This is the top half of the body of a 40 kg drone. A plywood frame inside carries the loads; this part gives the shape and keeps rain out. 50 a year. Datum: z = 0 is the seam with the lower half, y runs aft, x sideways.

- Front wall at y = -610, 172 mm wide; tail cone at y = 996, 104 mm wide.
- Fair into wing roots at x = ±193: chord from y = -120 to 280, 64 mm thick.
- Two removable hatches continue its surface, at y = -468 to -160 and -30 to 306. Leads under the rear one reach z = 107 near x = 0, y = 0 to 70, and lie lower toward its sides and rear end. Each hatch lies on foam tape on a ledge, a separate part bonded under the opening's edge.
- Fittings (x, y): 6.35 mm antenna thread (0, -100); M6 receiver stud (0, 440); M6 switch (-33, 335); M16 socket (40, 335).
- A key and a 10 mm screw head must pass at x = ±179, y = 50. A silicone plug for a 13 mm hole then closes each way.
- Sun, rain, 90 km/h.

The frame takes the loads, so this can be a thin skin. I vacuum-form it from ASA, which stands sunlight, with a 1.5 mm wall, and paint it white. One tool suits 50 a year.

The body's sides lean in by 5° from the seam, so the shell lifts off its tool. The crown rises to 123 mm, so the rear hatch passes about 12 mm over the leads where they are highest. Toward its side seams, at z = 96 to 74, and its rear end, where the crown is down to 102 mm, hatch and leads both lie lower. The wing shoulders are formed in the same piece and end at x = ±193, so no separate fairing has to be fitted.

The hatch openings are routed 1.2 mm larger than the hatches all round, with 3.2 mm corners that a cutter can follow. Fitting holes are drilled square to the surface so that nuts and flanges seat flat: 6.5 mm for the antenna, 6.2 mm for receiver and switch, 16.2 mm for the socket. The two holes over the wing screws are 13 mm, to pass the 10 mm heads.

The part in build123d (millimetres):

```python
"""Fuselage upper shell."""

import math
from bisect import bisect
from functools import cache
from types import SimpleNamespace
from build123d import *

LEFT = 1
UPPER = 1
LOWER = -1
BOTH = (1, -1)
BOND = 0.15
DRAFT = math.tan(math.radians(5))  # of a formed wall at its rim
SKIRT, RIM_DIP = 10, 0.3  # how far a shell's room runs on past its rim and its open ends, and how far its curve does
TOOL_EDGE = 0.25
CLEAR = {2: 2.4, 2.2: 2.5, 2.9: 3.2, 3: 3.4, 4: 4.5, 5: 5.5, 6: 6.6}  # holes for screws
DATUM = 466
HULL_WALL = 1.5
BELLY = 172
NOSE_Y = -610
HULL_END_Y = 996
HULL = (  # y, half width, crown, depth, half width of the flat belly
    (-620, 74, 16, 160, 12), (NOSE_Y, 86, 18, 163, 16), (-585, 111, 24, 170, 26), (-545, 134, 34, BELLY, 36), (-470, 155, 53, BELLY, 44),
    (-350, 168, 84, BELLY, 44), (-200, 174, 111, BELLY, 44), (-50, 175, 123, BELLY, 44), (100, 173, 120, BELLY, 44),
    (280, 165, 105, BELLY, 44), (490, 138, 79, BELLY, 44), (560, 121, 72, 160, 34), (640, 101, 63, 125, 22),
    (800, 70, 49, 72, 10), (996, 52, 38, 45, 6), (1150, 45, 35, 38, 5), (1270, 32, 27, 28, 4), (1358, 12, 11, 11, 2))
HULL_FULLNESS = {UPPER: (0.42, 0.58), LOWER: (0.7, 0.62)}  # how far the side runs straight, and the top or bottom
ROOT_X = 193
SHOULDER = (  # x, leading edge, trailing edge, thickness, camber
    (100, -215, 400, 184, 2), (125, -213, 396, 160, 6), (145, -200, 372, 127, 6), (160, -170, 330, 98, 9), (172, -140, 297, 78, 12),
    (183, -124, 283, 67, 14), (ROOT_X, -120, 280, 64, 14))
HATCHES = {"front": ((-468, 37), (-160, 73)), "rear": ((-30, 96), (306, 74))}  # y, z of the side seam's two ends
HATCH_GAP = 1.2
HATCH_CORNER = 3.2
ANTENNA_AT = (0, -100)
SMA_HOLE = 6.5
GNSS_AT = (0, 440)
SWITCH_AT = (-33, 335)
ARMING_AT = (40, 335)
FUEL_DOTS = ((-148, -477), (-142, -496))  # x, y on the lower shell: vent, filler
DRAINS, DRAIN_D = (-468, -134, 152, 352), 5
PORT_Y, PORT_D = -270, 70  # camera port
LEG_Y = (-420, 400)
BOW_BOLTS = (64, 44)
SKIN, EDGE = 1.1, 2  # EDGE is half the trailing edge: two formed rims meet there
DIHEDRAL, ROOT_GAP = 0.25, 0.4
BOLT_WAY = 13  # the plugged hole over each wing screw
LOCK_X = -14.5
LOCK_Y = 50
LOCK_Z = 4
Z = Vector(0, 0, 1)
STANDING = (Align.CENTER, Align.CENTER, Align.MIN)
FAR = 2000


def slab(xs, ys, zs, mode=Mode.ADD):
    """A block between two values on each axis."""
    with Locations(tuple((a + b) / 2 for a, b in (xs, ys, zs))):
        Box(*(abs(b - a) for a, b in (xs, ys, zs)), mode=mode)


def rod(starts, way, d, length, mode=Mode.ADD):
    """A round bar from each start."""
    with Locations(*[Plane(start, z_dir=way) for start in (starts if isinstance(starts, list) else [starts])]):
        Cylinder(d / 2, length, align=STANDING, mode=mode)


def bore(starts, way, d, length):
    rod(starts, way, d, length, Mode.SUBTRACT)


def pierce(spots, d, reach=8):
    """A hole square through a shell at each spot."""
    with Locations(*spots):
        Cylinder(d / 2, reach, mode=Mode.SUBTRACT)


def corners(pitch, x=0.0, y=0.0):
    return [(x + i * pitch[0] / 2, y + j * pitch[1] / 2) for j in BOTH for i in BOTH]


def steps(start, end, count, power=1.0):
    return [start + (end - start) * (k / count) ** power for k in range(count + 1)]


def solve(rises, low, high):
    """Where a rising function passes zero."""
    for _ in range(40):
        middle = (low + high) / 2
        low, high = (low, middle) if rises(middle) > 0 else (middle, high)
    return low


def closed(paths):
    """A closed wire through runs of points: two make a line, three an arc, more a spline. Lines bridge the gaps."""
    edges = []
    for path, following in zip(paths, paths[1:] + paths[:1]):
        if len(path) > 3:
            edges.append(Edge.make_spline(path, parameters=list(range(len(path)))))
        elif len(path) > 1:
            edges.append(Edge.make_three_point_arc(*path) if len(path) == 3 else Edge.make_line(*path))
        if (path[-1] - following[0]).length > 1e-5:
            edges.append(Edge.make_line(path[-1], following[0]))
    return Wire(edges)


def flat(paths):
    face = Face(closed([[Vector(*point) for point in path] for path in paths]))
    return face if face.normal_at().Z > 0 else -face


@cache
def slopes_of(rows):
    rates = [[(v - u) / (b[0] - a[0]) for u, v in zip(a, b)] for a, b in zip(rows, rows[1:])]
    return [rates[0], *([2 * p * q / (p + q) if p * q > 0 else 0 for p, q in zip(a, b)] for a, b in zip(rates, rates[1:])), rates[-1]]


@cache
def blend(rows, s):
    """The row at s, on curves that pass through the given rows and never overshoot them."""
    slopes, k = slopes_of(rows), bisect([row[0] for row in rows], s) - 1
    if not 0 <= k < len(rows) - 1:
        k = max(k, 0)
        return [value + slope * (s - rows[k][0]) for value, slope in zip(rows[k], slopes[k])]
    h = rows[k + 1][0] - rows[k][0]
    t = (s - rows[k][0]) / h
    return [(1 + 2 * t) * (1 - t) ** 2 * a + t * (1 - t) ** 2 * h * p + t * t * (3 - 2 * t) * b + t * t * (t - 1) * h * q
            for a, b, p, q in zip(rows[k], rows[k + 1], slopes[k], slopes[k + 1])]


def bezier(poles, t):
    weights = ((1 - t) ** 3, 3 * t * (1 - t) ** 2, 3 * t * t * (1 - t), t**3)
    return tuple(sum(w * pole[i] for w, pole in zip(weights, poles)) for i in (0, 1))


def naca(u):
    """Half the thickness and the camber of a four-digit aerofoil, each as a share of its greatest."""
    thick = 5 * (0.2969 * math.sqrt(u) - 0.126 * u - 0.3516 * u**2 + 0.2843 * u**3 - 0.1036 * u**4)
    return thick, 1 - ((u - 0.4) / (0.4 if u < 0.4 else 0.6)) ** 2


@cache
def foil(rows, face, side=LEFT):
    def point(s, t):
        _, nose, tail, thickness, camber = blend(rows, s)
        u = 1 - math.cos(math.pi * t / 2)
        thick, arch = naca(u)
        return nose + u * (tail - nose), thick * thickness + face * arch * camber + EDGE * u

    return SimpleNamespace(point=point, place=lambda s, a, b: Vector(side * s, a, face * b), spans=((0, 1, 22),))


@cache
def hull(face):
    straight, square = HULL_FULLNESS[face]
    curved = 0.5 if face == UPPER else 0.4

    def point(s, t):
        _, half, crown, depth, belly = blend(HULL, s)
        high, belly = (crown, 0) if face == UPPER else (depth, belly)
        if curved < t < 1 - curved:
            return belly * (t - 0.5) / (0.5 - curved), high
        poles = ((half, 0), (half - DRAFT * straight * high, straight * high), (belly + square * (half - belly), high), (belly, high))
        a, b = bezier(poles, min(t, 1 - t) / curved)
        return math.copysign(a, t - 0.5), b

    spans = ((0, 0.5, 12), (0.5, 1, 12)) if face == UPPER else ((0, 0.4, 12), (0.4, 0.6, 1), (0.6, 1, 12))
    return SimpleNamespace(point=point, place=lambda s, a, b: Vector(a, s, face * b), spans=spans)


def normal(surface, s, t):
    """Outward, as (s, a, b)."""
    (a0, b0), (a1, b1) = surface.point(s, max(t - 1e-4, 0)), surface.point(s, min(t + 1e-4, 1))
    (c0, d0), (c1, d1) = surface.point(s - 0.05, t), surface.point(s + 0.05, t)
    way = ((c1 - c0) * (b1 - b0) - (d1 - d0) * (a1 - a0), -0.1 * (b1 - b0), 0.1 * (a1 - a0))
    return [part / math.hypot(*way) for part in way]


def inset(surface, s, t, depth):
    """The point of section s that lies so deep under the surface."""
    source, way = s, (0, 0, 0)
    for _ in range(3 if depth else 0):
        way = normal(surface, source, t)
        source = s + depth * way[0]
    a, b = surface.point(source, t)
    return a - depth * way[1], b - depth * way[2]


def edge_lean(surface, s):
    """How far the rim of a swept trailing edge leans out, along the chord."""
    return 0.65 * SKIN * math.hypot(1, surface.point(s + 0.5, 1)[0] - surface.point(s - 0.5, 1)[0])


def section(surface, s, depth):
    """Runs of (a, b) from rim to rim. An inner section stops short of a blunt trailing edge."""
    runs = [[inset(surface, s, t, depth) for t in steps(*span)] for span in surface.spans]
    if surface.point(s, 1)[1] > 1:
        runs[-1][-1] = (surface.point(s, 1)[0] - edge_lean(surface, s) * depth / SKIN, runs[-1][-1][1])
    return runs


def half_wire(surface, s, depth=0.0):
    """A section closed on the parting; an inner one runs on past it as a drafted skirt."""
    runs = section(surface, s, depth)
    (a0, _), (a1, b1) = runs[0][0], runs[-1][-1]
    if depth:
        runs[0][0], runs[-1][-1] = (a0, -RIM_DIP), (a1, -RIM_DIP)
        if b1 > 0.1:
            runs[-1][-1] = (a1 - TOOL_EDGE, b1)
            runs.append([(a1 - TOOL_EDGE * (1 - math.sin(turn)), b1 - TOOL_EDGE * (1 - math.cos(turn))) for turn in steps(0, math.pi / 2, 2)])
        runs += [[(a1 + DRAFT * SKIRT, -SKIRT)], [(a0 - DRAFT * SKIRT, -SKIRT)]]
    elif b1 > 1:
        runs.append([(a1 + edge_lean(surface, s), 0)])
    return closed([[surface.place(s, *point) for point in run] for run in runs])


def half_body(surface, stations, depth=0.0):
    return Solid.make_loft([half_wire(surface, s, depth) for s in stations], ruled=len(stations) == 2)


def spot(surface, s, a):
    """The plane that touches the surface at s and a, facing out."""
    t = solve(lambda t: surface.point(s, t)[0] - a, 0, 1)
    return Plane(surface.place(s, *surface.point(s, t)), z_dir=surface.place(*normal(surface, s, t)))


def height(surface, s, a, depth=0.0):
    return inset(surface, s, solve(lambda t: inset(surface, s, t, depth)[0] - a, 0, 1), depth)[1]


HULL_STATIONS = steps(NOSE_Y - SKIRT, HULL_END_Y + SKIRT, 46, 1.15)


@cache
def hull_body(face, depth):
    return half_body(hull(face), HULL_STATIONS, depth)


@cache
def hull_with_shoulders(face, depth):
    """Half the fuselage, run on a little past its ends."""
    with BuildPart() as part:
        add(hull_body(face, depth))
        for side in BOTH:
            add(half_body(foil(SHOULDER, face, side), steps(SHOULDER[0][0] + depth, ROOT_X + SKIRT / 2 + depth, 14), depth))
    return part.part


def hull_spot(face, x, y):
    return spot(hull(face), y, x)


def hatch_half_width(which, y):
    (y0, z0), (y1, z1) = HATCHES[which]
    upper, z = hull(UPPER), z0 + (z1 - z0) * (y - y0) / (y1 - y0)
    return upper.point(y, solve(lambda t: z - upper.point(y, t)[1], 0.5, 1))[0]


def hatch_opening(which):
    """Seen from above."""
    (y0, z0), (y1, z1) = HATCHES[which]
    sides = [(hatch_half_width(which, y) + HATCH_GAP, y) for y in steps(y0 - HATCH_GAP, y1 + HATCH_GAP, 10)]
    ends = []
    for (y, z), (half, edge) in (((y0, z0), sides[0]), ((y1, z1), sides[-1])):
        bowed = lambda share: edge - (z1 - z0) / (y1 - y0) * (height(hull(UPPER), y, share * hatch_half_width(which, y)) - z) * (abs(share) < 1)
        ends.append([(share * half, bowed(share)) for share in steps(-1, 1, 10)])
    with BuildSketch() as outline:
        add(flat([ends[0], sides, ends[1][::-1], [(-x, y) for x, y in sides[::-1]]]))
        fillet(outline.vertices(), HATCH_CORNER)
    return outline.sketch.face()


def lock_place(side):
    return wing_place(side) * Pos(side * LOCK_X, LOCK_Y, LOCK_Z)


def lock_way(side):
    return spot(foil(SHOULDER, UPPER, side), lock_place(LEFT).position.X, LOCK_Y)


def shell_holes(face):
    """Each drilled hole of a fuselage shell: its plane and size."""
    if face == LOWER:
        legs = [(Plane((x, y, -BELLY), z_dir=-Z), CLEAR[6]) for leg in LEG_Y for x, y in corners(BOW_BOLTS, 0, leg)]
        return legs + [(hull_spot(LOWER, *at), 6.2) for at in FUEL_DOTS] + [(Plane((0, y, -BELLY), z_dir=-Z), DRAIN_D) for y in DRAINS]
    locks = [(lock_way(side), BOLT_WAY) for side in BOTH]
    return locks + [(hull_spot(UPPER, *at), d) for at, d in ((ANTENNA_AT, SMA_HOLE), (GNSS_AT, 6.2), (SWITCH_AT, 6.2), (ARMING_AT, 16.2))]


@cache
def make_fuselage_shell(face):
    with BuildPart() as shell:
        add(hull_with_shoulders(face, 0))
        slab((-ROOT_X, ROOT_X), (NOSE_Y + BOND, HULL_END_Y), (face * BOND / 2, face * FAR), Mode.INTERSECT)
        add(hull_with_shoulders(face, HULL_WALL), mode=Mode.SUBTRACT)
        if face == UPPER:
            extrude([hatch_opening(which) for which in HATCHES], amount=BELLY, both=True, mode=Mode.SUBTRACT)
        else:
            bore((0, PORT_Y, -BELLY - 5), Z, PORT_D, 10)
        for d in {d for _, d in shell_holes(face)}:
            pierce([plane for plane, size in shell_holes(face) if size == d], d, 12)
    return shell.part


def wing_place(side):
    return Pos(side * (ROOT_X + ROOT_GAP), 0, DATUM) * Rot(0, -side * DIHEDRAL, 0)


def point(place, *at):
    return (place * Pos(*at)).position


result = make_fuselage_shell(UPPER)
```
